- Function: seal a battery cell's header into its steel can for life, and insulate the two, which are opposite poles at 3.9 V.
- Datum: the can's inner shelf, height 0, and the axis.
- Can: 31.2 mm bore above the shelf. The shelf ends at 26.2 mm diameter, where the groove's inner face runs 3.4 mm down. After assembly the mouth is crimped inward: underside at 3.1 mm, edge at 25.6 mm diameter.
- Header rim: aluminium, 30.0 mm diameter, from 0.8 to 2.5 mm high, corners rounded 0.55 mm, open inside 23.6 mm.
- A spacer ring hangs under the header: flange 25.2 mm across, underside at 0.1 mm; skirt 24.0 mm across, down to -1.65 mm.
- Positive tabs pass close inside the groove; the highest wrapped run is at -2.4 mm.
- Gas at up to 2.4 MPa lifts the header.
- Electrolyte; -40 to 80 °C; vibration.
- 5 million a year.

Sealing and insulating fall to the same ring, because it fills the only joint between header and can. Polypropylene does both: it insulates, resists the electrolyte and yields enough to fill the joint. It is moulded with its wall upright, so the header can enter, and the can's crimp folds the lip over.

The wall is moulded 0.8 mm thick and squeezed to 0.6, a quarter, which keeps it pressed on both metals. The seat ends at 0.8 mm. Sealing at -40 °C is to be tested.

At 2.4 MPa the header lifts with 2.4 x π x 15² = 1.7 kN. The lip takes this on the flat ring between radii of 12.8 and 14.45 mm, at 1,700 / 141 = 12 MPa.

The lip reaches 0.9 mm in past the crimp's edge, to lengthen the surface path between the poles. Below, a 2.2 mm skirt lines most of the groove's face beside the positive tabs and stops short of their highest run. A ledge inside carries the spacer's flange.

CAD program (build123d, mm):

```python
"""Gasket."""

from math import radians, tan
from build123d import *

CELL_D, CELL_H = 32.4, 71  # mates with a holder for cell 32700
SLEEVE_T = 0.1
WASHER_T = 0.4
MOUTH_T = 0.5
CRIMP_R = 1.4
SHOULDER_R = 1
GROOVE_DEPTH = 2.5
GROOVE_R = 0.5
CRIMP_BORE = 25.6
GASKET_WALL, GASKET_SEAT, GASKET_SKIRT, GASKET_BORE, SKIRT_BORE = 0.6, 0.8, 2.2, 23.8, 24.4  # as crimped
LIP_SWELL = 0.4  # where the squeezed lip wells up beside the can's edge
DRAFT = tan(radians(1))  # of the gasket's walls
CAP_T = 0.8
DISC_T = 0.45
HEM_R = 0.55
SPACER_D = 25.2
SPACER_T = 0.7
GATE_ROOM = 0.4  # round the spacer's rim, for the stub of its gate
CELL_R = CELL_D / 2
CAN_R = CELL_R - SLEEVE_T
MOUTH_R = CAN_R - MOUTH_T
BEAD_R = MOUTH_R - GROOVE_DEPTH
HEADER_R = MOUTH_R - GASKET_WALL
Z_CRIMP = CELL_H - SLEEVE_T - WASHER_T
Z_HEM = Z_CRIMP - MOUTH_T - GASKET_WALL
Z_CAP = Z_HEM - DISC_T - CAP_T
Z_DISC = Z_CAP - DISC_T
Z_SHELF = Z_DISC - GASKET_SEAT


def section(*corners):
    """A face with corners (x, y) or, rounded, (x, y, radius)."""
    face = Face(Wire.make_polygon([c[:2] for c in corners]))
    for x, y, radius in (c for c in corners if len(c) == 3):
        face = face.fillet_2d(radius, [face.vertices().sort_by_distance((x, y))[0]])
    return face


def gasket_seat(shelf=0, skirt=GASKET_SKIRT):
    """The gasket's section from under the header's edge, over the spacer's ledge and round the skirt, onto the can's shelf."""
    inner, recess, ledge = SKIRT_BORE / 2, SPACER_D / 2 + GATE_ROOM, GASKET_SEAT - SPACER_T
    return ((HEADER_R, GASKET_SEAT, HEM_R), (recess + DRAFT * SPACER_T, GASKET_SEAT), (recess, ledge), (inner, ledge),
            (inner - DRAFT * (ledge + skirt), -skirt), (BEAD_R - DRAFT * skirt, -skirt), (BEAD_R, shelf, GROOVE_R + MOUTH_T))


top, under = Z_CRIMP - MOUTH_T - Z_SHELF, Z_HEM - Z_SHELF
with BuildPart() as gasket:
    with BuildSketch(Plane.XZ):
        add(section(*gasket_seat(), (MOUTH_R, 0, SHOULDER_R - MOUTH_T), (MOUTH_R, top, CRIMP_R - MOUTH_T),
                    (CRIMP_BORE / 2, top), (CRIMP_BORE / 2, top + LIP_SWELL, LIP_SWELL / 2),
                    (GASKET_BORE / 2, top + LIP_SWELL, LIP_SWELL), (GASKET_BORE / 2, under), (HEADER_R, under, HEM_R)))
    revolve(axis=Axis.Z)

result = gasket.part
```
